Join a grinding spindle to the arbor that carries its wheel, so that the arbor can be replaced without touching the bearings. Distances run down from the lower bearing's face.

The spindle end is 8 mm across and 13 mm long, with two flats 90 degrees apart, 3.3 mm from the axis, starting 3 mm down. The arbor's shoulder comes at 27.5 mm. Its 8 mm shank reaches 14 mm up and has a 7 mm waist, 5 mm wide, centred at 21 mm.

The bearing's inner ring is 12.5 mm across. A circlip fills the first 1 mm, reaching in to about 14 mm diameter. From 2.7 to 13.7 mm the part turns in a fixed 17.6 mm bore, and the gap must keep grit out. A 4.2 mm key hole opens through that bore's wall at 6 mm. Below 15 mm the part stands free, and a key reaches it from the side.

Peak torque is 0.28 N m, with 15 N sideways 41 mm down. Wheel run-out matters. We make 1,000 a year.

Run-out decides the fastening. Both shafts sit in one 8 mm reamed bore, 27.5 mm long, and M4 set screws push them against the same wall, so their play does not add up. Two screws at 90 degrees bear on the spindle's flats, 6 mm down, in line with the key hole. One screw halfway between them in angle bears in the arbor's waist, where a burr cannot jam the fit.

The arbor is driven by friction at the screw and at the opposite wall. For 0.28 N m at a friction of 0.15, the screw must press with 280 / (0.15 × 7.5) = 250 N, which an M4 set screw gives easily.

The outside is 17 mm, 0.3 mm clear of the fixed bore all round. The top 2 mm narrow to 11 mm, to pass the circlip and meet only the inner ring. It is turned from C45, which holds the threads, then tapped in a jig and blackened.

The part in build123d (millimetres):

```python
"""Collar; z = 0 is its lower end, at the arbor's shoulder, and z runs up to the bearing's face at 27.5."""

from build123d import *

EDGE = 0.3  # broken edges and lead-ins
PLATE_Z = 34.5
PLATE_T = 4.5
PLATE_TOP = PLATE_Z + PLATE_T
FLANGE_H = 11
SIDE_HOLE_Z = 4.5
B608 = (8, 22, 7)
CIRCLIP_Z = -1.5
CIRCLIP_T = 1
LOWER_BEARING_Z = CIRCLIP_Z + CIRCLIP_T
SPINDLE_BODY_D = 11
NUT_H = 6
WHEEL_T = 5.5
HEX_H = 6
NECK_L = 4.5
WAIST_Z = 6.5
ARBOR_SCREW_ANGLE = 45
FLAT_ANGLES = (ARBOR_SCREW_ANGLE - 45, ARBOR_SCREW_ANGLE + 45)  # spindle and arbor are pushed to the same wall of the collar, so their play cancels
COLLAR_D, COLLAR_BREAK, COLLAR_NOSE_L = 17, 0.5, 2
HEX_Z = NUT_H + WHEEL_T
COLLAR_Z = HEX_Z + HEX_H + NECK_L
HOUSING_Z = PLATE_TOP + FLANGE_H
SPINDLE_Z = HOUSING_Z + LOWER_BEARING_Z
COLLAR_L, COLLAR_SCREW_Z = SPINDLE_Z - COLLAR_Z, PLATE_TOP + SIDE_HOLE_Z - COLLAR_Z
UP = (Align.CENTER, Align.CENTER, Align.MIN)


def half_section(*points):
    """The section of a turned piece, from (diameter, z) corners."""
    with BuildSketch(Plane.XZ) as section:
        with BuildLine():
            Polyline(*[(d / 2, z) for d, z in points], close=True)
        make_face()
    return section.sketch


def radial(radius, angle, z):
    """A place on a round piece, with its z pointing outward."""
    return Rot(0, 0, angle) * Location((radius, 0, z), (0, 90, 0))


def broken(d, z0, z1, low=EDGE, high=EDGE):
    """An outside diameter from z0 up to z1, with its ends chamfered."""
    return [*([(d - 2 * low, z0)] if low else []), (d, z0 + low), (d, z1 - high), *([(d - 2 * high, z1)] if high else [])]


def bored(d, z0, z1, low=EDGE, high=EDGE):
    """A bore from z0 up to z1, with lead-ins at its ends."""
    return [*([(d + 2 * low, z0)] if low else []), (d, z0 + low), (d, z1 - high), *([(d + 2 * high, z1)] if high else [])]


COLLAR_OUTSIDE = broken(COLLAR_D, 0, COLLAR_L - COLLAR_NOSE_L, COLLAR_BREAK, COLLAR_BREAK) + broken(SPINDLE_BODY_D, COLLAR_L - COLLAR_NOSE_L, COLLAR_L, low=0)
COLLAR_INSIDE = bored(B608[0], 0, COLLAR_L, 0.2, EDGE)
COLLAR_SCREWS = [*[(a, COLLAR_SCREW_Z) for a in FLAT_ANGLES], (ARBOR_SCREW_ANGLE, WAIST_Z)]

with BuildPart() as collar:
    revolve(half_section(*COLLAR_OUTSIDE, *reversed(COLLAR_INSIDE)))
    with Locations(*[radial(0, a, z) for a, z in COLLAR_SCREWS]):
        Cylinder(4 / 2, COLLAR_D, align=UP, mode=Mode.SUBTRACT)

result = collar.part
```
